The lid of an outdoor control box needs a seal against rain and stone slurry. The box has a flat bed for it, 122.6 x 80.6 with R5 corners. In the middle is the box's opening, 113 x 67, with its corners cut off at 45 degrees by about 19 mm.

In the four corners, centred on 110 x 68, stand round stops of 8 mm. The lid comes to rest on them, and then 1.4 mm is left between lid and bed. Nothing may hang into the opening, where a circuit board is lifted out. The lid is opened now and then for repairs, and the seal should survive that. It carries no other load. We need 150 a year, so no tool of its own.

The gap is fixed at 1.4 mm by the stops, so the thickness sets the squeeze. A 2 mm sheet gives 30 %, enough to follow a slightly uneven bed under four screws.

I take closed-cell EPDM foam. Open cells would soak up water and pass it through.

The frame is 122 x 80 outside, 0.3 mm smaller than its bed on each side, so it drops in without buckling. The inner edge stays 0.5 mm back from the opening. That leaves strips 4 mm wide at the ends and 6 mm along the sides, and much wider ones across the cut corners. Four 8.4 mm holes there fit over the stops and hold the frame in place while the lid goes on. The whole outline is cut flat from sheet.

The part in build123d (millimetres):

```python
"""Lid seal."""

from build123d import *

LID_SEAL = (122, 80, 5)
LID_SEAL_T = 2
TUB_L = 118
TUB_W = 72
TUB_CORNER = 20
BOX_WALL = 2.5
BOX_SCREWS = (110, 68)
BOX_STOP = 8


def tub_outline(grow, z=0):
    """The outside of the box's walls, moved out by grow, or in if it is negative; the cut corners leave room for the four screws."""
    with BuildSketch(Plane.XY.offset(z)) as sketch:
        Rectangle(TUB_L + 2 * grow, TUB_W + 2 * grow)
        chamfer(sketch.vertices(), TUB_CORNER + grow / 2)
        fillet(sketch.vertices(), 5 + grow)
    return sketch.sketch


outline = LID_SEAL
grow = 0.5 - BOX_WALL
thickness = LID_SEAL_T

with BuildPart() as seal:
    with BuildSketch():
        RectangleRounded(*outline)
        add(tub_outline(grow), mode=Mode.SUBTRACT)
        with GridLocations(*BOX_SCREWS, 2, 2):
            Circle(BOX_STOP / 2 + 0.2, mode=Mode.SUBTRACT)
    extrude(amount=thickness)

result = seal.part
```
